This wing panel joins an aircraft's pod to its left motor nacelle and outer wing. u is the distance from the centre line, z the height above ground, nose up.

- Pod, u = 72: section 20 mm thick, nose at z = 262. A hollow spigot enters 15 mm, from z = 177.7 to 197, 1.6 mm inside both skins. Tabs 4 mm long enter under both skins at z = 132, 168 and 230. The servo's lead leaves through a 10 mm hole in the pod at z = 153.
- Next panel, u = 237: 18 mm thick, nose at z = 244, an open shell with a 0.9 mm wall.
- Elevon: pin at z = 107 at the root, falling 1° outward; nose radius 5.4. A 4.6 mm hinge lug sits at u = 217.
- Nacelle: 3.6 mm pegs at u = 188 and 217 reach z = 238.5; a top screw at u = 202.5, z = 161.
- Servo, from the underside: its case fills u = 117 to 144, z = 133 to 156, its ears u = 133 to 136, z = 128 to 161, and its arm reaches u = 149 at z = 146 to 153; its cover's screws are at (117, 125), (117, 175), (171, 150).

Leads with 10.2 x 5.2 mm plugs and cooling air pass from nacelle to pod. Root bending is 5.4 N m. 100 a year.

Bending and the nacelle's wiring both have to cross the root, so one box does both jobs. It is a spar with a clear inside about 20 mm wide and 1.4 mm caps. At the root the caps lie 18.6 mm apart: 5,400 / 18.6 = 290 N, over about 28 mm², is 10 MPa. That is acceptable across the layers of PLA printed upright on the root face. An opening in the top skin lets leads and air in from the nacelle.

Elsewhere the skin is 0.5 mm on 45° webs, with stringers along the crests and two more over the servo bay. The bay and the spar close outward in 45° gables, so nothing needs support.

Solid blocks stand only where something is fixed: pegs, lug and screws. One peg hole is round and the other is a slot 1.2 mm longer, which absorbs print scatter. The cove clears the elevon's nose by 0.7 mm. At the outer end, tabs 4 mm long enter the next panel.

The model, in build123d:

```python
"""Left inner panel. It lies at x = -u, and its upper surface faces -y."""

import math
from bisect import bisect
from functools import cache
from build123d import *

GLUE = 0.1  # bond line
ROOT, MIDDLE_JOINT, TIP_JOINT, TIP = 72, 237, 383, 503
LEADING = [(ROOT, 262), (84, 256), (106, 251), (165, 249), (MIDDLE_JOINT, 244), (320, 231), (TIP_JOINT, 208), (444, 163), (480, 119), (497, 70), (TIP, 34)]  # station, z
TRAILING = [(ROOT, 33), (110, 33), (170, 29), (208, 24), (258, 26), (325, 21), (TIP_JOINT, 9)]
TIP_TRAILING = [(TIP_JOINT, 9), (412, 16), (446, 18), (490, 14), (499, 15), (TIP, 23)]
THICKNESS = [(ROOT, 20, -1), (110, 19, -1), (MIDDLE_JOINT, 18, 1), (TIP_JOINT, 14.5, 4), (460, 10, 3), (495, 5.5, 1), (TIP, 1.8, 0)]  # station, thickness, droop of the nose
INNER_STATIONS = (ROOT, 78, 86, 96, 109, 125, 144, 166, 189, 213, MIDDLE_JOINT - GLUE)
CAMBER, REFLEX, STRAIGHT_FROM = 0.011, 0.009, 0.56  # shares of the chord
EDGE = 0.8  # thickness of every trailing edge
SKIN = 0.5
WEB, WEB_PITCH, GUSSET = 0.5, 66, 2.2  # webs inside the skin
COLLAR, COLLAR_L, COLLAR_RAMP = 0.9, 3, 1.5  # at each open end the skin is so thick, which stiffens its edge and widens the glue face
TAB_LENGTH, TAB_WIDTH, TAB_THICK = 4, 12, 0.9  # the short overlap at each joint
MIDDLE_TABS = (130, 182)
SPAR_Z, SPAR_CAP, SPAR_END = (177.5, 197.2), 1.4, 224  # inside the inner panel's box spar, which is also the duct for leads and cooling air
DUCT_MOUTH = (190.5, 216, 7.5)  # stations and half width of the duct's mouth under the nacelle cover
STRINGER_W, STRINGER_DEPTH = 1.6, 1.3  # inside the skins, along their crests, where they are flattest
INNER_CREST = [(ROOT, 210), (110, 203.5), (170, 201), (MIDDLE_JOINT, 201)]  # station, z
LOWER_CREST = [(ROOT, 158.5), (110, 157), (MIDDLE_JOINT, 155), (TIP_JOINT, 155)]
STRINGERS_Z = (142, 158)  # two more carry the skin over the servo
COVE_BEAD = 3  # along the floor of the cove, as thick as a collar
HINGE_Z, HINGE_SWEEP = 107, 1
ELEVON_SPLIT = 142.5
ELEVON_END = 310
ELEVON_R, COVE_GAP, COVE_LIP = 5.4, 0.7, 2.8  # the round nose and its cove
LUG_SLOT = 5.3
LUG_THICK = 4.6
LUG_BACK = 7.3
LUG_TANG = 18
LUG_X = ELEVON_SPLIT + LUG_SLOT / 2
COVER_Z = 150
COVER_SCREWS = [(117, COVER_Z + 25), (117, COVER_Z - 25), (171, COVER_Z)]
BAY_START, BAY_APEX, BAY_HALF, BOSS, BOSS_END = 108, 161, 26.5, 5.4, -0.8
NACELLE_X = 202.5
JAWS_X = (NACELLE_X - 14.5, NACELLE_X + 14.5)
PEG_D, PEG_Y, PEG_Z = 3.6, 0.4, 238.5  # a peg in each jaw enters the wing and sets the thrust line
PEG_SLOT = 1.2  # the outer peg's hole is so much longer along the span, which takes up the scatter of the pegs' distance
TAIL_SCREW_Z = 161
PILOT_22 = 1.75
HINGE = Pos(ROOT, 0, HINGE_Z) * Rot(0, HINGE_SWEEP, 0)


def read(rows, x):
    """The row at x, on curves that pass through the given rows and never overshoot them."""
    k = min(max(bisect([r[0] for r in rows], x) - 1, 0), len(rows) - 2)
    step = lambda i: rows[i + 1][0] - rows[i][0]

    def slope(i, c):
        a = min(max(i - 1, 0), len(rows) - 3)
        p, q = ((rows[j + 1][c] - rows[j][c]) / step(j) for j in (a, a + 1))
        if i == a + 1:
            u, v = 2 * step(i) + step(a), step(i) + 2 * step(a)
            return (u + v) * p * q / (u * q + v * p) if p * q > 0 else 0
        near, far, share = (p, q, step(a)) if i == 0 else (q, p, step(a + 1))
        end = near + (near - far) * share / (step(a) + step(a + 1))
        return end if end * near > 0 else 0

    h, t = step(k), (x - rows[k][0]) / step(k)
    out = [(1 + 2 * t) * (1 - t) ** 2 * rows[k][c] + t * (1 - t) ** 2 * h * slope(k, c) + t * t * (3 - 2 * t) * rows[k + 1][c] + t * t * (t - 1) * h * slope(k + 1, c) for c in range(1, len(rows[0]))]
    return out if len(out) > 1 else out[0]


def steps(a, b, count):
    return [a + (b - a) * k / count for k in range(count + 1)]


def curve(points, closed=False):
    return Edge.make_spline([Vector(p) for p in points], periodic=closed, parameters=list(range(len(points) + closed)))


def lofted(sections):
    with BuildPart() as body:
        loft(sections)
    return body.part


def block(x, y, z):
    """A box between two values on each axis."""
    return Solid.make_box(*(abs(b - a) for a, b in (x, y, z)), Plane((min(x), min(y), min(z))))


def barrel(d, start, end):
    way = Vector(end) - Vector(start)
    return Solid.make_cylinder(d / 2, way.length, Plane(start, z_dir=way))


@cache
def wing_row(u):
    """Nose z, tail z, thickness, droop and share of the camber at a station."""
    return read(LEADING, u), read(TRAILING if u <= TIP_JOINT else TIP_TRAILING, u), *read(THICKNESS, u), 1


def airfoil(row, z):
    """Mean line and half thickness of a section at height z."""
    nose, tail, thick, droop, cambered = row
    chord = nose - tail
    f = min(max((nose - z) / chord, 0), 1)
    fore, aft = max(1 - f / STRAIGHT_FROM, 0), max(f - STRAIGHT_FROM, 0) / (1 - STRAIGHT_FROM)
    mean = droop * fore**2 - cambered * chord * (CAMBER * 6.75 * (1 - fore) * fore**2 + REFLEX * aft**2)
    return mean, 1.5 * thick * math.sqrt(f) * (1 - f) * (1 - 0.45 * f) + EDGE / 2 * f


def skin_point(u, z, side):
    """On the wing's upper (-1) or lower (1) surface."""
    mean, half = airfoil(wing_row(u), z)
    return Vector(u, mean + side * half, z)


def foil_section(row_at, u, wall=0):
    """The airfoil at station u, or the room inside a skin of that wall."""
    row = row_at(u)
    nose, tail, thick = row[:3]
    if not wall:
        spots = [(t, nose - (nose - tail) * t * t) for t in steps(-1, 1, 24)]
        points = [(u, airfoil(row, z)[0] + math.copysign(airfoil(row, z)[1], t), z) for t, z in spots]
        return Face(Wire([curve(points), Edge.make_line(points[-1], points[0])]))
    sweep = (row_at(u + 0.5)[0] - nose) / 0.5
    first, last = (2.4 * wall + 4 / thick) * math.hypot(1, sweep) / (nose - tail), 1 - wall / (0.8 * thick)
    upper, lower = [], []
    for t in steps(math.sqrt(first), math.sqrt(last), 12):
        z = nose - (nose - tail) * t * t
        mean, half = airfoil(row, z)
        half -= wall * math.hypot(1, (airfoil(row, z - 0.1)[1] - half) / 0.1 * math.hypot(1, sweep * (1 - t)))
        upper.append((u, mean - half, z))
        lower.append((u, mean + half, z))
    return Face(Wire([curve(upper), Edge.make_line(upper[-1], lower[-1]), curve(lower[::-1]), Edge.make_line(lower[0], upper[0])]))


def wing_section(u, wall=0):
    return foil_section(wing_row, u, wall)


def foil_body(row_at, stations, wall=0):
    return lofted([foil_section(row_at, u, wall) for u in stations])


def lattice(node, x, z):
    """Webs between the limits x and z. They run at 45 degrees to the span, so that they print without support."""
    with BuildSketch() as webs:
        for angle in (45, -45):
            with Locations([(node[0], node[1] + k * WEB_PITCH) for k in range(-6, 7)]):
                Rectangle(640, WEB, rotation=angle)
        with Locations((sum(x) / 2, sum(z) / 2)):
            Rectangle(x[1] - x[0], z[1] - z[0], mode=Mode.INTERSECT)
    with BuildPart() as slabs:
        extrude(Plane.XZ * webs.sketch, amount=18, both=True)
    return slabs.part


def gussets(node, x, z, side):
    """Fill the sharp corners where a lattice's webs meet one side of a wall that runs along the span at height z."""
    corners = [(node[0] + way * side * (z - node[1] - k * WEB_PITCH), way) for k in range(-3, 4) for way in (1, -1)]
    with BuildSketch(Plane.XZ) as fills:
        for u, way in corners:
            if x[0] < u < x[1]:
                Polygon(*[(u, z), (u + way * GUSSET, z), (u + way * GUSSET, z + side * GUSSET)][:: way * side], align=None)
    return fills.sketch


def collar(section_at, x, way):
    """The thicker skin at a shell's open end, from which the shell goes on that way; a ramp leads back to the skin."""
    inner, end = x + way * COLLAR_L, x + way * (COLLAR_L + COLLAR_RAMP)
    with BuildPart() as band:
        add(block((x - 2 * way, end), (-20, 20), (-120, 280)))
        loft([section_at(x - 2 * way, COLLAR), section_at(inner, COLLAR), section_at(end, SKIN - 0.2)], ruled=True, mode=Mode.SUBTRACT)
    return band.part


def wing_collars(*ends):
    """Collars round a panel's open ends, and round the elevon's cove there."""
    return [band for x, way in ends for band in (collar(wing_section, x, way), cove(COLLAR) & block((x - 2 * way, x + way * (COLLAR_L - 0.5)), (-20, 20), (90, 130)))]


def stringer(row_at, side, z_at, stations):
    """A flat rib inside the upper (-1) or lower (1) skin."""
    def section(u):
        mean, half = airfoil(row_at(u), z_at(u))
        return Face(Wire.make_polygon([(u, mean + side * (half - deep), z_at(u) + across * STRINGER_W / 2) for deep, across in ((-1, -1), (-1, 1), (STRINGER_DEPTH, 1), (STRINGER_DEPTH, -1))]))

    return lofted([section(u) for u in stations])


def wing_stringer(side, rows, start, end):
    return stringer(wing_row, side, lambda u: read(rows, u), steps(start, end, 8))


def filler(x, z, half):
    """A block from skin to skin. The face toward the root is hollowed at 45 degrees, so that it prints without support."""
    with BuildPart() as body:
        with BuildSketch(Plane.XY.offset(z[0])):
            Polygon((x[1], -half), (x[1], half), (x[0] - half, half), (x[0], 0), (x[0] - half, -half), align=None)
        extrude(amount=z[1] - z[0])
    return body.part


def cells(room, ribs):
    """What stays hollow of a room with ribs in it; crumbs are printed solid."""
    return [s for s in room.cut(*ribs).solids() if s.volume > 25]


def tab_plane(point_at, x, z, side):
    """On a skin at a joint: x runs across the joint, y into the piece."""
    along = point_at(x + TAB_LENGTH, z, side) - point_at(x, z, side)
    chordwise = point_at(x, z + TAB_WIDTH / 2, side) - point_at(x, z - TAB_WIDTH / 2, side)
    return Plane(point_at(x, z, side), x_dir=along, z_dir=along.cross(along.cross(chordwise) * side))


def joint_tabs(point_at, x, heights):
    """Tabs that grow from the inside of both skins and enter the next panel's collar."""
    near, far = COLLAR + GLUE, COLLAR + GLUE + TAB_THICK
    with BuildPart() as tabs:
        with BuildSketch(*[tab_plane(point_at, x, z, side) for z in heights for side in (-1, 1)]):
            Polygon((-7, SKIN / 2), (-1, SKIN / 2), (0, near), (TAB_LENGTH - 1, near), (TAB_LENGTH, near + 0.3), (TAB_LENGTH, far), (-2, far), align=None)
        extrude(amount=TAB_WIDTH / 2, both=True)
    return tabs.solids()


def cove(wall=0):
    """The hollow in which the elevon's nose turns, and all behind it."""
    with BuildPart() as hollow:
        with BuildSketch(Plane.YZ.offset(-10)):
            Circle(ELEVON_R + COVE_GAP + wall)
            with Locations((0, COVE_LIP + 4 * wall)):
                Rectangle(50, 130, align=(Align.CENTER, Align.MAX))
            if wall == SKIN:
                Rectangle(COVE_BEAD, ELEVON_R + COVE_GAP + COLLAR, align=(Align.CENTER, Align.MIN))
        extrude(amount=ELEVON_END + 20)
    return HINGE * hollow.part


def gabled(start, apex, half, middle=COVER_Z):
    """A bay along the span, whose outer end closes at 45 degrees."""
    corners = [(start, -half), (apex - half, -half), (apex, 0), (apex - half, half), (start, half)]
    with BuildSketch(Plane.XZ) as outline:
        Polygon(*[(u, middle + z) for u, z in corners], align=None)
    return outline.sketch


def spar_section(u, inset, aft, fore, corner=0):
    """A section at station u that lies so far inside both skins, between two heights; its aft corners may be cut off."""
    inside = lambda z, side, more=0: skin_point(max(u, ROOT), z, side) + Vector(min(u - ROOT, 0), -side * (inset + more), 0)
    tail = [inside(aft + corner, 1), inside(aft, 1, corner), inside(aft, -1, corner), inside(aft + corner, -1)] if corner else [inside(aft, 1), inside(aft, -1)]
    return Face(Wire.make_polygon([*tail, inside(fore, -1), inside(fore, 1)]))


def screw_boss(u, z, side, end):
    """A block inside one skin, up to y = end, with a ramp toward the root that prints without support."""
    y = skin_point(u, z, side).Y + 2 * side
    with BuildPart() as boss:
        with BuildSketch(Plane.XY.offset(z)):
            Polygon(*[(u + BOSS / 2, end), (u + BOSS / 2, y), (u - BOSS / 2 - abs(y - end), y), (u - BOSS / 2, end)][::side], align=None)
        extrude(amount=BOSS / 2, both=True)
    return boss.part


@cache
def make_right_inner_panel():
    spar_mid, spar_half = sum(SPAR_Z) / 2, (SPAR_Z[1] - SPAR_Z[0]) / 2
    with BuildPart() as webs:
        add(lattice(COVER_SCREWS[2], (ROOT - 3, MIDDLE_JOINT + 3), (100, 270)))
        for x, z, side in (((ROOT, SPAR_END - spar_half), SPAR_Z[1] + WEB / 2, 1), ((ROOT, SPAR_END - spar_half), SPAR_Z[0] - WEB / 2, -1),
                           ((ROOT, BAY_START), COVER_Z - BAY_HALF - 0.5 - WEB / 2, -1), (JAWS_X, PEG_Z - 1.5 + WEB / 2, -1)):
            extrude(gussets(COVER_SCREWS[2], x, z, side), amount=18, both=True)
        extrude(gabled(ROOT - 3, BAY_APEX + 1.5, BAY_HALF + 0.5 + WEB), amount=18, both=True)
        extrude(gabled(ROOT - 3, SPAR_END + 0.75, spar_half + WEB, spar_mid), amount=18, both=True)
        extrude(gabled(ROOT - 4, BAY_APEX + 0.75, BAY_HALF + 0.5), amount=20, both=True, mode=Mode.SUBTRACT)
    stiffeners = [
        *wing_collars((ROOT, 1), (MIDDLE_JOINT, -1)),
        collar(wing_section, BAY_START, -1) & block((ROOT, MIDDLE_JOINT), (0, 20), (COVER_Z - BAY_HALF - 0.7, SPAR_Z[0] - 0.2)),
        *[stringer(wing_row, -1, lambda u: z, steps(ROOT - 2, MIDDLE_JOINT + 2, 8)) for z in STRINGERS_Z],
        *[wing_stringer(side, rows, ROOT - 2, MIDDLE_JOINT + 2) for side, rows in ((-1, INNER_CREST), (1, LOWER_CREST))],
    ]
    with BuildPart() as duct:
        loft([spar_section(u, SPAR_CAP, SPAR_Z[0] - 0.5, SPAR_Z[1] + 0.5) for u in (ROOT - 1, *INNER_STATIONS[1:])])
        extrude(gabled(ROOT - 4, SPAR_END, spar_half, spar_mid), amount=18, both=True, mode=Mode.INTERSECT)
    with BuildSketch(Plane.XZ) as bay:  # the opening under the servo cover; it leaves the screws' bosses standing
        add(Plane.XZ.to_local_coords(gabled(BAY_START, BAY_APEX, BAY_HALF)))
        for u, z in COVER_SCREWS[:2]:
            with Locations((u + BOSS / 2 + 0.5, z)):
                Rectangle(30, BOSS + 2, align=(Align.MAX, Align.CENTER), mode=Mode.SUBTRACT)
    lug_block = HINGE * filler((LUG_X - 3.4, LUG_X + 8.3), (0, LUG_TANG + 1.2), 9)
    with BuildPart() as lug_slot:  # its outer wall leans so that it needs no support
        with BuildSketch(Plane.XZ), Locations((LUG_X - LUG_SLOT / 2, 0)):
            Polygon((0, COVE_LIP - 0.5), (LUG_SLOT + LUG_BACK - COVE_LIP + 0.5, COVE_LIP - 0.5), (LUG_SLOT, LUG_BACK), (0, LUG_BACK), align=None)
        extrude(amount=15, both=True)
        add(block((LUG_X - LUG_THICK / 2 - 0.15, LUG_X + LUG_THICK / 2 + 0.15), (-2.6, 2.6), (0, LUG_TANG + 0.3)))
    bosses = [*[screw_boss(u, z, 1, BOSS_END) for u, z in COVER_SCREWS], screw_boss(NACELLE_X, TAIL_SCREW_Z, -1, -2)]
    peg_block = filler((JAWS_X[0] - PEG_D, JAWS_X[1] + PEG_D), (PEG_Z - 1.5, 255), 9)
    room = foil_body(wing_row, (ROOT - 1, *INNER_STATIONS[1:-1], MIDDLE_JOINT + 1), SKIN)
    with BuildPart() as panel:
        add(foil_body(wing_row, INNER_STATIONS))
        add(cove(), mode=Mode.SUBTRACT)
        add(cells(room, [webs.part, cove(SKIN), lug_block, *bosses, peg_block, *stiffeners]), mode=Mode.SUBTRACT)
        add(duct.part, mode=Mode.SUBTRACT)
        extrude(bay.sketch, amount=-15, mode=Mode.SUBTRACT)
        extrude(gabled(*DUCT_MOUTH, spar_mid), amount=15, mode=Mode.SUBTRACT)
        with BuildSketch(Plane.XY.offset(PEG_Z - 0.5)):  # the nacelle's pegs: a hole and a slot
            with Locations((JAWS_X[0], PEG_Y)):
                Circle(PEG_D / 2 + GLUE)
            with Locations((JAWS_X[1], PEG_Y)):
                SlotCenterToCenter(PEG_SLOT, PEG_D + 2 * GLUE)
        extrude(amount=17, mode=Mode.SUBTRACT)
        add([barrel(PILOT_22, (u, BOSS_END - 0.2, z), (u, 15, z)) for u, z in COVER_SCREWS] + [barrel(PILOT_22, (NACELLE_X, -15, TAIL_SCREW_Z), (NACELLE_X, 0, TAIL_SCREW_Z))], mode=Mode.SUBTRACT)
        add(HINGE * lug_slot.part, mode=Mode.SUBTRACT)
        add(joint_tabs(skin_point, MIDDLE_JOINT, MIDDLE_TABS))
    return panel.part


piece = make_right_inner_panel()

with BuildPart() as left:
    mirror(piece, about=Plane.YZ)

result = left.part
```
